- Closes the back of a printer's touch panel and holds the panel's lower edge.
- Datum: x leftward from the right post's inner face, z up from the middle rail's top, y rearward from the frame's front plane.
- Room: 212 mm high to the rail above, open to the left, and 32 mm deep before a beam's end at x 66 to 98, up to z 32. Elsewhere screw heads and a grommet may stand 5 mm farther back.
- Rail below: a slot for M6 nuts along y 16.
- Panel: its back is 3 mm before the frame. It needs support for M4 screws at x 11 and 344, z 36; its upper screws find their own hold.
- Inside: a screen body 206 × 78 mm about x 170, z 169, reaching y 14. A button at x 105 and a socket at x 199, both at z 64, reach y 21 at most.
- A 5 mm cable enters from behind, near x 46, z 171.
- A finger pushes with up to 50 N.
- 200 a year.

This is a light cover with one real duty, holding two screws. I fold it from 1.5 mm 5052 as an open tray, 361 × 211 × 31.5 mm. It fills the opening with 1 mm to spare at the top and at the post, and leaves about 9 mm behind the button. The alloy takes a bend radius equal to its thickness.

The panel's lower screws get spacers that stand on the tray's back, through 4.5 mm holes. Those holes lie 10 and 18 mm from the folded side walls, where thin sheet is stiff, so a finger's 50 N doesn't make the panel drum.

Two 6.6 mm holes in the floor, 220 mm apart, let it screw down into the rail's slot. A 20 mm hole at the back takes a grommet for the cable.

The walls stop 4.5 mm short of each corner, so that a press brake can fold all four without welding. Powder coating finishes it.

The part in CadQuery (millimetres):

```python
"""Screen box, in the frame's coordinates: x to the right from the frame's middle, y rearward, z up from the floor.

The brief's datum lies at (786, -850, 1129), and its x runs the other way.
"""

import cadquery as cq

CELL = 32
HALF = 850
BASE_Z, LOWER_POST, UPPER_POST = 65, 1000, 340
MID_Z = BASE_Z + LOWER_POST
TOP_Z = MID_Z + UPPER_POST
SILL_Z, LINTEL_Z = MID_Z + 2 * CELL, TOP_Z - 2 * CELL
RAIL_MID = HALF - CELL / 2
CLEAR = {3: 3.4, 4: 4.5, 5: 5.5, 6: 6.6, 8: 9}
PANEL_SCREW_XS, PANEL_SCREW_ZS = (442, 775), (1165, LINTEL_Z + CELL / 2)
BOX_X, BOX_Z, BOX_D, BOX_T, BOX_SCREW_XS, BOX_CABLE = (424, 785), (SILL_Z, 1340), 31.5, 1.5, (480, 700), (740, 1300)


def block(xs, ys, zs):
    """The box between these pairs of coordinates."""
    return cq.Workplane("XY", origin=(xs[0], ys[0], zs[0])).box(
        xs[1] - xs[0], ys[1] - ys[0], zs[1] - zs[0], centered=False
    )


(left, right), (low, high), t, back = BOX_X, BOX_Z, BOX_T, BOX_D - HALF

# Bent sheets, open to the front; the inside radius is t
xs = (left + 3 * t, right - 3 * t)
floor_and_roof = (
    block(xs, (-HALF, back), (low, high))
    .edges("|X and >Y").fillet(2 * t)
    .cut(block(xs, (-HALF, back - t), (low + t, high - t)).edges("|X and >Y").fillet(t))
)
zs = (low + 3 * t, high - 3 * t)
sides = (
    block((left, right), (-HALF, back), zs)
    .edges("|Z and >Y").fillet(2 * t)
    .cut(block((left + t, right - t), (-HALF, back - t), zs).edges("|Z and >Y").fillet(t))
)

panel_screws = (
    cq.Workplane("XZ", origin=(0, back - t, 0))
    .pushPoints([(x, PANEL_SCREW_ZS[0]) for x in PANEL_SCREW_XS])
    .circle(CLEAR[4] / 2)
    .extrude(-t)
)
cable = cq.Workplane("XZ", origin=(0, back - t, 0)).center(*BOX_CABLE).circle(20 / 2).extrude(-t)
box_screws = (
    cq.Workplane("XY", origin=(0, 0, low))
    .pushPoints([(x, -RAIL_MID) for x in BOX_SCREW_XS])
    .circle(CLEAR[6] / 2)
    .extrude(t)
)

result = floor_and_roof.union(sides).cut(panel_screws).cut(cable).cut(box_screws)
```
